Water or glycol spilled inside a chiller must not reach the mains parts behind its front skin. A small roof shall keep it off them.

- All positions in mm from the bench at mid-front: x right, y back, z up.
- It hangs on the front skin, painted steel with its inner face at y 1. The skin is flat and free there from z 381 to 427.
- To be covered: a power board, x -50 to 110, y 16 to 78, and a switch, x 130 to 152, reaching back to y 26 and up to z 367.
- Tank insulation begins at y 95.
- A lifting channel below reaches y 25 and z 381.
- Three cables run down past the roof's rear edge to the board and the switch, at x -35, 17 and 145. The roof shall hold them near z 362.
- We need 1,500 a year.

Spilled liquid has to run off behind the board and in front of the tank, a gap of only 17 mm. The roof ends at y 84, which is 6 mm past the board and 11 mm short of the insulation. Sideways it overhangs the board by 10 mm and the switch by 8 mm.

It falls 12 mm over its depth of 82 mm, about 8°, so liquid runs to the rear edge and does not collect at the skin. There a lip 24 mm high turns down and lets the drops fall clear, except at the cables.

The lip does two more jobs. It stiffens the free edge, and it holds the cables: at each of six places two slots, 3 x 6 mm, leave a 4 mm bar for a cable tie.

One tie for each cable isn't enough: the cables come down on the wet side of the lip, and liquid off the roof follows them to the mains parts. So the lip has a second pair of slots for each cable, at x 3, 57 and 105 and at the same height. Each cable hangs in a loop to about 30 mm below the lip, drips off there behind the board, and comes up inside the lip to its second tie. It passes this tie at a slant, to bend over in the 14 mm left below the roof, and what creeps through the slots runs back down into the loop. I ask the wiring's designer for these loops: some 120 mm more of each cable, and a second tie.

I laser-cut and fold it from 1 mm DC01 steel, like-for-like with a steel skin, so it can be spot-welded and then painted with it. The 14 mm welding lap turns upward, because the lifting channel takes the space below. That leaves its seam open at the top, and liquid running down the skin would pass between the spot welds to the switch. A bead of sealant along the lap's whole upper edge, 220 mm, closes it after painting, which is one more step by hand on each skin. The model below doesn't show the bead.

The part in FreeCAD (millimetres):

```python
"""Drip roof."""

import math
import FreeCAD as App
import Part
from FreeCAD import Vector

SKIN = 1
WELD_LAP = 14  # a bead of sealant closes its upper edge after painting
ROOF_X, ROOF_Z, EAVE, EAVE_LIP = (-60, 160), 388, (83, 376), 24  # drip roof over power board and switch
ROOF_TIES = [(x, EAVE[1] - 14) for x in (145, -35, 17)]  # mains, pump and link
LOOP_TIES = [(x, EAVE[1] - 14) for x in (105, 3, 57)]  # the same cables inside the lip, after their drip loops


def fold(start, end, t, *corners):
    """Makes a folded sheet that lies left of the line through the corners. Inside radius: one thickness."""
    normal = Vector(1, 0, 0)
    points = [Vector(start, y, z) for y, z in corners]
    first = at = points[0]
    line, offset = [], []
    for corner, before, after in zip(points[1:], points, points[2:]):
        into, onward = (corner - before).normalize(), (after - corner).normalize()
        turn = 1 if into.cross(onward).x > 0 else -1
        radius = 2 * t if turn > 0 else t
        half = into.getAngle(onward) / 2
        setback = radius * math.tan(half)
        left_in, left_out = normal.cross(into), normal.cross(onward)
        left_mid = normal.cross((into + onward).normalize())
        bend_start, bend_end = corner - into * setback, corner + onward * setback
        bend_mid = corner + left_mid * (turn * radius * (1 / math.cos(half) - 1))
        line += [
            Part.LineSegment(at, bend_start).toShape(),
            Part.Arc(bend_start, bend_mid, bend_end).toShape(),
        ]
        offset += [
            Part.LineSegment(at + left_in * t, bend_start + left_in * t).toShape(),
            Part.Arc(bend_start + left_in * t, bend_mid + left_mid * t, bend_end + left_out * t).toShape(),
        ]
        at = bend_end
    last = points[-1]
    left_first = normal.cross((points[1] - first).normalize())
    left_last = normal.cross((last - points[-2]).normalize())
    line.append(Part.LineSegment(at, last).toShape())
    offset.append(Part.LineSegment(at + left_last * t, last + left_last * t).toShape())
    last_end = Part.LineSegment(last, last + left_last * t).toShape()
    first_end = Part.LineSegment(first + left_first * t, first).toShape()
    section = Part.Face(Part.Wire(line + [last_end] + offset[::-1] + [first_end]))
    return section.extrude(normal * (end - start))


def tie_slots(places, y, depth):
    """Two slots at each place leave a bar for a cable tie."""
    return [
        Part.makeBox(3, depth, 6, Vector(x + dx - 1.5, y, z - 3))
        for x, z in places
        for dx in (-3.5, 3.5)
    ]


y, z = EAVE
roof = fold(*ROOF_X, SKIN, (SKIN, ROOF_Z + WELD_LAP), (SKIN, ROOF_Z), EAVE, (y, z - EAVE_LIP))
roof = roof.cut(tie_slots(ROOF_TIES + LOOP_TIES, y, SKIN))

result = roof
Part.show(result)
```
